This coupling joins a robot hand to an arm's flange, ISO 9409-1-31.5-4-M5: a 40 mm register, four M5 bolts and a 5 mm pin on a 31.5 mm circle. Heights count from the ring's underside. The hand's base is a 38.97 mm disc whose lower face should rest at 17 mm and whose top is then at 24 mm; a lug on it, 26 mm wide, reaches out to 25 mm radius and down to 5.8 mm. Five 90° conical dimples in the disc's rim, at 0, 120, 180, 240 and 300° with the lug at 60°, lie at 21.2 mm. Plastic covers with a 45.1 mm bore surround the joint above 18 mm. The hand must come off from outside without reaching the bolts. A push of 25 N acts 218 mm up, indoors; 200 are needed a year.

The bolts are hidden once the hand is on, so this is a cup: bolted down from inside first, then closed by the hand. Nearly everything is round, so I turn it from 6061 bar and mill the rest; black anodising protects it.

The outside is 50 mm up to 18 mm, then 45 mm for the covers. A 2 mm deep recess takes the register, which leaves a 3.5 mm floor under the bolt heads. The push gives 25 × 216 = 5.4 N·m, or 2 × 5400 / (4 × 15.75) = 171 N per bolt, little for M5. Head pockets of 9 mm run up to the rim and leave 2.25 mm of wall at the neck.

The base sits in a 39 mm bore on a 1 mm ledge, and a 26.06 mm slot clocks its lug. Five M3 holes for cone-point screws lie at 21 mm, 0.2 mm below the dimples, so tightening draws the hand onto its ledge.

The model, in build123d:

```python
"""Wrist ring. The coupling: it is bolted to the robot's flange from inside, and then takes the hand's core."""

import math
from build123d import *

WRIST_D, WRIST_H = 50, 18
SPIGOT_D, SPIGOT_TOP, CORE_D, CORE_SEAT, CUP_D, CUP_FLOOR = 45, 24, 39, 17, 37, 5.5
FLANGE_D, FLANGE_DEPTH, MOUNT_PCD, MOUNT_HOLE, CLOCK_D = 40, 2, 31.5, 5.5, 5  # robot flange ISO 9409-1-31.5-4-M5
MOUNT_ANGLE, CLOCK_ANGLE, HEAD_ROOM, FLOOR_HOLE, UNDERCUT = 15, 240, 9, 20, (42, 7, 14.5)  # UNDERCUT: diameter, z from and to
LUG_ANGLE = 60
LUG_HALF = 13
NECK_ANGLES, NECK_SCREW_Z, NECK_SCREW_D = (0, 120, 180, 240, 300), 21, 3
NECK_SCREW_L, NECK_TIP_D, DRAW_DOWN = 6, 0.7, 0.2  # the cone points meet their dimples low and draw the core onto its seat
PLAY = 0.03
DOWN = (Align.CENTER, Align.CENTER, Align.MAX)


def polar(r, angle, z=0):
    return r * math.sin(math.radians(angle)), z + r * math.cos(math.radians(angle))


def outline(corners, plane=Plane.XZ):
    """Tangent lines round circles (x, y, radius), anticlockwise; a negative radius is an inside corner, 0 a sharp one."""
    runs = []
    for (x0, y0, r0), (x1, y1, r1) in zip(corners, corners[1:] + corners[:1]):
        a, b = Vector(x0, y0), Vector(x1, y1)
        out = (b - a).normalized().rotate(Axis.Z, -math.degrees(math.acos((r0 - r1) / (b - a).length)))
        runs.append((a + out * r0, b + out * r1))
    with BuildSketch(plane) as sketch:
        with BuildLine():
            for (a, b), (c, _) in zip(runs, runs[1:] + runs[:1]):
                Line(a, b)
                if (c - b).length > 1e-6:
                    TangentArc(b, c, tangent=b - a)
        make_face()
    return sketch.sketch


def window(x0, y0, x1, y1, plane=Plane.XZ, r=0):
    return outline([(x0 + r, y0 + r, r), (x1 - r, y0 + r, r), (x1 - r, y1 - r, r), (x0 + r, y1 - r, r)], plane)


def turned(*points):
    """Half section of a round piece, from (diameter, z) pairs."""
    with BuildSketch(Plane.XZ) as sketch:
        Polygon(*[(d / 2, z) for d, z in points], align=None)
    return sketch.sketch


def discs(spots, d, plane=Plane.XZ):
    with BuildSketch(plane) as sketch:
        with Locations(*spots):
            Circle(d / 2)
    return sketch.sketch


def radial(angle, r, z):
    """A place on the wrist, z pointing outward."""
    return Rot(0, 0, angle) * Pos(r, 0, z) * Rot(0, 90, 0)


NECK_SEATS = [radial(angle, (CORE_D - PLAY - NECK_SCREW_D + NECK_TIP_D) / 2 + DRAW_DOWN + NECK_SCREW_L, NECK_SCREW_Z) for angle in NECK_ANGLES]
MOUNTS, CLOCK_AT = [polar(MOUNT_PCD / 2, 90 * k - MOUNT_ANGLE) for k in range(4)], polar(MOUNT_PCD / 2, 90 - CLOCK_ANGLE)
LUG_PLANE = Plane(Rot(0, 0, LUG_ANGLE))

wide, low, high = UNDERCUT
with BuildPart() as wrist:
    revolve(turned((FLOOR_HOLE, FLANGE_DEPTH), (FLANGE_D, FLANGE_DEPTH), (FLANGE_D, 0.5), (FLANGE_D + 1, 0), (WRIST_D - 1, 0), (WRIST_D, 0.5), (WRIST_D, WRIST_H),
                   (SPIGOT_D, WRIST_H), (SPIGOT_D, SPIGOT_TOP - 0.5), (SPIGOT_D - 1, SPIGOT_TOP), (CORE_D + 1, SPIGOT_TOP), (CORE_D, SPIGOT_TOP - 0.5), (CORE_D, CORE_SEAT),
                   (CUP_D, CORE_SEAT), (CUP_D, high), (wide, high), (wide, low), (CUP_D, low), (CUP_D, CUP_FLOOR), (FLOOR_HOLE, CUP_FLOOR)), Axis.Z)
    extrude(discs(MOUNTS, HEAD_ROOM, Plane.XY.offset(CUP_FLOOR)), SPIGOT_TOP, mode=Mode.SUBTRACT)
    extrude(discs(MOUNTS, MOUNT_HOLE, Plane.XY), CUP_FLOOR, mode=Mode.SUBTRACT)
    extrude(discs([CLOCK_AT], CLOCK_D, Plane.XY), CUP_FLOOR, mode=Mode.SUBTRACT)
    extrude(window(0, -LUG_HALF - PLAY, WRIST_D, LUG_HALF + PLAY, LUG_PLANE.offset(CUP_FLOOR)), SPIGOT_TOP, mode=Mode.SUBTRACT)
    with Locations(*NECK_SEATS):
        Cylinder(NECK_SCREW_D / 2, NECK_SCREW_L, align=DOWN, mode=Mode.SUBTRACT)

result = wrist.part
```
